In each pole of a 40.5 kV indoor vacuum circuit breaker, an upright rod carries the closing push from an earthed spring cup to the live moving contact.

- Heights count from the cup's top face. The flange of the live steel stud, 36 mm across, starts at 227 mm.
- The cup is 65 mm in diameter and 98 mm high. Its lowest 14 mm must stay free for a spanner.
- Cup and stud each point a waisted shank into the rod, 24 mm in diameter and 34 mm long, with its head knurled against turning.
- Bare live and bare earthed metal: at least 300 mm apart along the rod. Condensation occurs, so the surface path must be 20 mm per kV, or 810 mm.
- Push 3.1 kN; tightening torque 60 N m.
- The rod rises 20 mm inside a resin bore that narrows from 113 mm at the cup's top to 108 mm in diameter.
- 1500 a year.

The two steel faces are only 227 mm apart, and 300 mm are needed. So the resin runs down over the cup as a bell 84 mm in diameter and 83 mm long. That makes 227 + 83 = 310 mm and leaves the spanner's place free.

Epoxy is cast round both shanks by pressure gelation, and their waists lock it endwise.

Twelve sheds, 96 mm across on a 44 mm core, lengthen the surface path. Each adds two flanks of 26 mm: 310 + 12 × 52 = 934 mm before rounded corners and sloping flanks shorten it, against 810 mm. The true path is to be measured. The sheds keep at least 6 mm from the bore over the whole stroke. They taper from 8 mm at the root to about 4 mm at the tip, so that the rod leaves a mould split along its axis.

Strength is no concern. Round a shank, where the least resin carries it, the push gives 3100 / (π × (22² − 12²)) = 2.9 MPa. Tightening loads the resin most at the knurled heads, which pass it on. Each is straight over 6 mm only, before its end rounds off, and the shear round it is 60 000 / (2π × 12² × 6) = 11 MPa. Cast epoxy bears tens of MPa.

CAD program (FreeCAD, mm):

```python
"""Insulating rod. Bare live and bare earthed metal stand 310 apart along it, and 335 by a string round its sheds."""

import math
import FreeCAD as App
import Part
from FreeCAD import Vector

LOWER_ARM = 394
FOIL_H = 52
FOIL_Z = LOWER_ARM - FOIL_H
CUP_Z = 8
CUP_H = 98
CUP_D = 65
CUP_FLATS_L = 14
STUD_FLANGE_T = 6
SHANK_D = 24
SHANK_L = 34
SHANK_WAIST = (10, 22)
CONICAL_WASHER = (29, 13, 3)  # DIN 6796 for M12, pressed flat
ROD_Z, STUD_Z = CUP_Z + CUP_H, FOIL_Z - CONICAL_WASHER[2]
ROD_L = STUD_Z - STUD_FLANGE_T - ROD_Z
ROD_R, ROD_HEAD_R, ROD_SHEDS, ROD_SHED_Z, ROD_SHED_PITCH, ROD_SHED_R, ROD_SHED_T = 22, 30, 12, 28.5, 16.5, 48, 8
ROD_BELL_R, ROD_BELL_L, ROD_BELL_TOP = 42, CUP_H - CUP_FLATS_L - 1, 10  # the resin runs down over the spring cup


def outline(*corners):
    """A face in the XZ plane through corners (r, z) or (r, z, radius)."""
    points, runs = [Vector(c[0], 0, c[1]) for c in corners], []
    for k, (corner, p) in enumerate(zip(corners, points)):
        if len(corner) == 2:
            runs.append([p])
            continue
        a, b = (points[k - 1] - p).normalize(), (points[(k + 1) % len(points)] - p).normalize()
        half = a.getAngle(b) / 2
        leg, sag = corner[2] / math.tan(half), corner[2] / math.sin(half) - corner[2]
        runs.append([p + a * leg, p + (a + b).normalize() * sag, p + b * leg])
    edges = []
    for run, following in zip(runs, runs[1:] + runs[:1]):
        if len(run) == 3:
            edges.append(Part.Arc(*run).toShape())
        if (following[0] - run[-1]).Length > 1e-6:
            edges.append(Part.makeLine(run[-1], following[0]))
    return Part.Face(Part.Wire(edges))


def turned(*corners):
    """Revolves corners (r, z) about the z axis."""
    return outline(*corners).revolve(Vector(0, 0, 0), Vector(0, 0, 1), 360)


def shed(tip, root, z, thick):
    return [(root, z - thick / 2, 0.2 * thick), (tip, z - 0.27 * thick, 0.25 * thick), (tip, z + 0.27 * thick, 0.25 * thick), (root, z + thick / 2, 0.2 * thick)]


def anchor_shank(face, way):
    """Corners, from the face inwards, of the waisted shank by which a steel end is cast into the insulating rod; its head is knurled against turning."""
    r, (start, end) = SHANK_D / 2, SHANK_WAIST
    corners = ((r, 0, 5.5), (r, start), (r - 3, start + 3, 6), (r - 3, end - 3, 6), (r, end), (r, SHANK_L, 6), (0, SHANK_L))
    return [(r, face + way * z, *rest) for r, z, *rest in corners]


sheds = [c for k in range(ROD_SHEDS) for c in shed(ROD_SHED_R, ROD_R, ROD_SHED_Z + k * ROD_SHED_PITCH, ROD_SHED_T)]
rod = turned(*reversed(anchor_shank(0, 1)),
             (CUP_D / 2, 0, 8), (CUP_D / 2, -ROD_BELL_L), (ROD_BELL_R, -ROD_BELL_L, 3), (ROD_BELL_R, ROD_BELL_TOP, 17), (ROD_R, ROD_BELL_TOP + 2, 4),
             *sheds, (ROD_R, ROD_L - 9, 1), (ROD_HEAD_R, ROD_L - 8, 3), (ROD_HEAD_R, ROD_L, 2),
             *anchor_shank(ROD_L, -1))

result = rod
Part.show(result)
```
